In the outgoing terminal of a 125 A circuit breaker, this part takes the current from the magnet coil to a cable of 16 to 50 mm². All positions run along the cable from the clamping screw's axis: the screw presses on the front face at 0 with 2.9 kN, and a steel clamp 10.6 mm wide inside pulls the cable against the rear face, in a pocket that ends 5.75 mm to each side. Outward, the pocket's end wall has ledges up to 6.65 mm; inward, a plastic partition from 5.75 to 7.25 mm has a slot 8.1 mm wide and must hold the part against pull on the cable; beyond it the coil's flat bar, 5 mm wide, crosses the front face from 11.75 to 16.75 mm. Make it for 400,000 a year and a pole that may lose 10 W in all.

Copper strip 2 mm thick and 10 mm wide fits the clamp with 0.3 mm on each side. The screw's force passes straight through it into the cable, so the plastic does not carry it.

At the partition the plate narrows to 8 mm over a length of 1.6 mm. The full width on both sides of the wall then stops it from sliding either way. This neck still has 16 mm², or 7.8 A/mm². From screw to coil the loss is about 0.0175 x 14 / 20 = 0.012 mΩ, 0.2 W at 125 A.

The plate reaches 6.6 mm outward, so its corners rest on the ledges, and 16.2 mm inward, which leaves 4.4 mm under the coil's bar for brazing. Three grooves across the cable, 0.6 mm wide and 0.2 deep, give the strands edges to bite on.

Everything is flat, so a die grooves and blanks it in one pass of the strip. It is then silver plated.

The model, in CadQuery:

```python
"""Load plate."""

import cadquery as cq

PLATE_T = 2
PLATE_W = 10
PLATE_NECK = 8
PLATE_END = 6.6
GROOVES, GROOVE_L, GROOVE_W, GROOVE_DEPTH = (-3.7, 0, 3.7), 6.6, 0.6, 0.2  # bite into the cable
LOAD_PLATE_L = 16.2
POCKET, PARTITION = 5.75, 1.5  # half length of a cage's pocket; the wall behind it


def plate_blank(length):
    """X from the screw into the case; the notches sit in the partition."""
    notches = (
        cq.Workplane("XY")
        .pushPoints([(POCKET + PARTITION / 2, y) for y in (-PLATE_W / 2, PLATE_W / 2)])
        .rect(PARTITION + 2 * 0.05, PLATE_W - PLATE_NECK)
        .extrude(PLATE_T)
    )
    return (
        cq.Workplane("XY")
        .box(PLATE_END + length, PLATE_W, PLATE_T, centered=(False, True, False))
        .translate((-PLATE_END, 0, 0))
        .edges("|Z")
        .fillet(0.5)
        .cut(notches)
    )


length = LOAD_PLATE_L

grooves = (
    cq.Workplane("XY")
    .pushPoints([(x, 0) for x in GROOVES])
    .rect(GROOVE_W, GROOVE_L)
    .extrude(GROOVE_DEPTH)
)

plate = plate_blank(length).cut(grooves)

result = plate
```
